Locking pliers hold themselves shut by a toggle that rests 2.1° past its dead centre. One finger must break that lock with no more than 100 N at a normal grip, and this lever is the means.

It sits in the moving handle, a channel 7.2 wide inside with a round floor, on a 2.85 rivet at (160.5, -31). Positions are in mm, x rearward from the jaw tips, y up from the fixed handle's centre line. The floor is at y = -39.2 near x = 142 and falls to about -53 at the rear end, x = 237. The toggle link turns about (94.5, -34.5). Its flat underside, at y = -34.3 from x = 139.5 to 146, is what you lift, by some 7° to be sure. On locking, the link also lands on the lever and squeezes it against the floor.

The fixed handle's underside is at y = -11.2. The tool is cheap, often damp, and made 200,000 times a year.

Breaking the lock takes force first and travel afterwards, so the nose is a cam. Its heel touches the link about 15 mm ahead of the rivet, and the paddle ends 78 mm behind it: 5 to 1. Contact then rolls to the tip, 22.5 mm ahead. Over an 18° stroke the tip rises 7.2 mm. Less 1 mm of clearance, and at 44.5 mm from the link's pivot, that turns the link about 8°.

With 100 N on the paddle the rivet sees roughly 620 N, which is light work for a 3 mm hole in two walls.

The lever is pressed from 2 mm DC01 sheet. In front it is a narrow channel, 6.8 mm wide, with a rounded back that matches the handle's floor. The fold's inside radius is only 1.4 mm, which soft sheet accepts. Case-hardening afterwards gives the nose a skin to rub on, and nickel covers the whole.

Toward the rear the channel opens out into a shallow paddle, 14 mm wide with rounded corners for the finger.

The model, in FreeCAD:

```python
"""Release lever."""

import math

import FreeCAD as App
import Part
from FreeCAD import Vector

LEVER_PIN = (160.5, -31)
SMALL_RIVET = (3, 5.4, 1.6)
WEB, SIDE_PLAY = 7, 0.1
TANG = WEB + 2 * SIDE_PLAY  # the moving handle's width inside
SHEET = 2.5
HALF = TANG / 2 + SHEET  # half the moving handle's width outside
STOP_Y = -34.3
LEVER_T, LEVER_R = 2, 3.4
LEVER_ROWS = [(132, -39, LEVER_R), (144, -39.15, LEVER_R), (156, -39.2, LEVER_R), (168, -38.8, LEVER_R), (180, -37.4, LEVER_R),
              (192, -35.3, 3.5), (204, -33, 4.7), (216, -30.4, 6.3), (228, -27.9, 10), (240, -25.8, 17)]
NOSE_X, NOSE_Y, NOSE_DROP = 138, STOP_Y - 0.2, 0.8
CAM_X, CAM_R = 143, 30
LEVER_SIDE = [(NOSE_X, -45, 0), (240, -45, 0), (240, -23.8, 0), (220, -23.4, 30), (200, -27.8, 80), (175, -32, 40), (160, -26.3, 8),
              (147.5, NOSE_Y, 5), (CAM_X, NOSE_Y, CAM_R), (NOSE_X, NOSE_Y - NOSE_DROP, 1)]
PADDLE_END, PADDLE_W, PADDLE_R = 238.5, 14, 5


def outline(corners):
    """A closed outline from its corners (x, y, radius); the first corner is sharp."""
    points = [Vector(x, y, 0) for x, y, _ in corners]
    edges = []
    last = points[0]
    for i in range(1, len(corners)):
        corner, radius = points[i], corners[i][2]
        if not radius:
            edges.append(Part.LineSegment(last, corner).toShape())
            last = corner
            continue
        back = (points[i - 1] - corner).normalize()
        ahead = (points[(i + 1) % len(points)] - corner).normalize()
        angle = back.getAngle(ahead) / 2
        reach = radius / math.tan(angle)
        start = corner + back * reach
        middle = corner + (back + ahead).normalize() * (radius / math.sin(angle) - radius)
        end = corner + ahead * reach
        edges.append(Part.LineSegment(last, start).toShape())
        edges.append(Part.Arc(start, middle, end).toShape())
        last = end
    edges.append(Part.LineSegment(last, points[0]).toShape())
    return Part.Wire(edges)


def oval(x, top, bottom, half, wall):
    r = half - wall
    low, high = bottom + half, top - half  # centres of the round ends
    return Part.Wire([
        Part.LineSegment(Vector(x, low, r), Vector(x, high, r)).toShape(),
        Part.Arc(Vector(x, high, r), Vector(x, high + r, 0), Vector(x, high, -r)).toShape(),
        Part.LineSegment(Vector(x, high, -r), Vector(x, low, -r)).toShape(),
        Part.Arc(Vector(x, low, -r), Vector(x, low - r, 0), Vector(x, low, r)).toShape(),
    ])


def trim(corners, half=2 * HALF):
    """A pressing's outline seen from the side."""
    side = Part.Face(outline(corners)).extrude(Vector(0, 0, 2 * half))
    return side.translated(Vector(0, 0, -half))


def lever_body(wall):
    sections = [oval(x, back + 40, back, radius, wall) for x, back, radius in LEVER_ROWS]
    return Part.makeLoft(sections, True, False, False, 8)


paddle = Part.makeBox(PADDLE_END, 50, PADDLE_W, Vector(0, -50, -PADDLE_W / 2))
paddle = paddle.makeFillet(PADDLE_R, [e for e in paddle.Edges if e.BoundBox.YLength > 1])
pin_hole = Part.makeCylinder(SMALL_RIVET[0] / 2, 4 * HALF, Vector(*LEVER_PIN, -2 * HALF))

lever = (
    lever_body(0)
    .cut(lever_body(LEVER_T))
    .common(trim(LEVER_SIDE))
    .common(paddle)
    .cut(pin_hole)
    .removeSplitter()
)

result = lever
Part.show(result)
```
